A lift hangs on two chains, one at each side, driven by one motor. The drive line is split near the middle. This part takes the torque from the split to the far chain.

Positions from the part's inner end, in mm:
- Sleeve coupling, bore 60.3: covers 0 to 119, keyed.
- Pillow block bearings, bore 60.3: centres at 1219 and 1569. The outer one's ring ends 39.5 beyond its centre.
- Chain sprocket, bore 60.3: hub from 1381 to 1503, chain middle at 1467, keyed.
- Keys are 18 × 11 × 110.
- The two chains must pull in step, so both keys lie at the same angle.

Chain pull is 21.5 kN downward, torque 1.4 kNm, at up to 19 rpm with frequent stops. The place is dry and indoors. One is needed per lift, 30 a year.

All four neighbours share one bore, so the shaft needs no steps. Ground C45 shafting already has the fit: it is sawn to 1609 mm and only the keyseats are milled. A turned shaft would cost more and gain nothing.

The chain pulls between the bearings, 248 mm from one and 102 mm from the other. Bending is 21.5 × 0.248 × 0.102 / 0.35 = 1.55 kNm. With the keyseat taken off the section, that gives about 84 MPa, and 1.4 kNm of torque adds 35 MPa of shear. Together they make about 105 MPa before the keyseat's notch effect, which leaves C45 room for the many stops.

Both keyseats are 18 mm wide, 7 mm deep and 110 mm long, and are milled in one clamping. That keeps them in line, and so keeps the two chains in step. The end runs 40 mm past the last bearing's centre, enough for the ring's set screw.

CAD program (CadQuery, mm):

```python
"""Far hoist shaft."""

import cadquery as cq

PLAY = 0.02  # a keyed seat's clearance, off the shaft
KEYS = {60.325: (18, 11, 7)}  # DIN 6885: width, height, depth in the shaft
LIFT_Y = 1780
CHAIN_Y = 1648
HOIST_SHAFT = 60.325
HOIST_SPLIT = 180
HOIST_ENDS = (HOIST_SPLIT + 1, LIFT_Y + 10)
HOIST_KEYS = [(y, 110) for y in (HOIST_SPLIT + 62, CHAIN_Y - 20)]  # middle and length


def keyseat(seat, middle, length):
    """A shaft's round-ended keyseat, toward +y."""
    w, _, depth = KEYS[seat]
    plane = cq.Plane(origin=(0, seat / 2 - depth, middle), xDir=(0, 0, 1), normal=(0, 1, 0))
    return cq.Workplane(plane).slot2D(length, w).extrude(depth + 1)


start, end = HOIST_ENDS

result = cq.Workplane("XY").circle((HOIST_SHAFT - PLAY) / 2).extrude(end - start)
for y, length in HOIST_KEYS:
    result = result.cut(keyseat(HOIST_SHAFT, y - start, length))
```
